Two of a carriage's four guide rollers must shift sideways by at least 0.5 mm either way to take up play, and this part makes that possible. It turns in a 9 mm hole, 6 mm deep, whose upper end opens into a recess 15 mm across and 8 mm deep. The lower end is covered by a 12 mm shim on the roller's 5 mm pin, whose plain shank rises 4.5 mm into the hole. The pin's M5 end stands 6.5 mm above the recess floor and takes a nut 2.5 mm thick. An M3 set screw from the side meets the part 3 mm below that floor. Roller preload is about 100 N, the setting is done from above, and 800 are needed a year.

A 5 mm hole set 0.6 mm off centre gives ±0.6 mm of sideways shift over half a turn. The 8.97 mm shank still keeps 1.4 mm of wall at its thinnest.

The shank is 5.7 mm long in a 6 mm hole. That 0.3 mm matters: the nut then clamps the carriage between the 12 mm collar and the shim, and the bush doesn't bottom on the shim first.

Above the 1 mm collar is a hexagon, 10 mm across flats and 2 mm high. It leaves room for a thin socket in the 15 mm recess. Collar, hexagon and nut come to 5.5 mm, so the pin's end shows 1 mm above the nut.

Turning from stainless 303 suits the round body and needs no coating on a close fit. The hexagon is milled and the offset hole reamed afterwards.

The model, in OpenSCAD:

```openscad
// Eccentric bush.

$fn = 96;

LEAD_IN = 0.3;
ROLLER_BORE = 5;
THROW = 0.6;  // from the shank's axis to the hole's
BUSH_D = 8.97;
BUSH_L = 5.7;
BUSH_COLLAR_D = 12;
BUSH_COLLAR_T = 1;
BUSH_HEX = 10;  // across flats
BUSH_HEX_H = 2;
eps = 0.01;

// shank with its lead-in, and the collar on top of it
module shank_and_collar() {
    rotate_extrude()
        polygon([
            [0, -BUSH_L],
            [BUSH_D / 2 - LEAD_IN, -BUSH_L],
            [BUSH_D / 2, -BUSH_L + LEAD_IN],
            [BUSH_D / 2, 0],
            [BUSH_COLLAR_D / 2, 0],
            [BUSH_COLLAR_D / 2, BUSH_COLLAR_T],
            [0, BUSH_COLLAR_T]
        ]);
}

module bush() {
    difference() {
        union() {
            shank_and_collar();
            translate([0, 0, BUSH_COLLAR_T / 2])
                cylinder(r = BUSH_HEX / 2 / cos(30), h = BUSH_COLLAR_T / 2 + BUSH_HEX_H, $fn = 6);
        }
        translate([THROW, 0, -BUSH_L - eps])
            cylinder(d = ROLLER_BORE, h = BUSH_L + BUSH_COLLAR_T + BUSH_HEX_H + 2 * eps);
    }
}

bush();
```
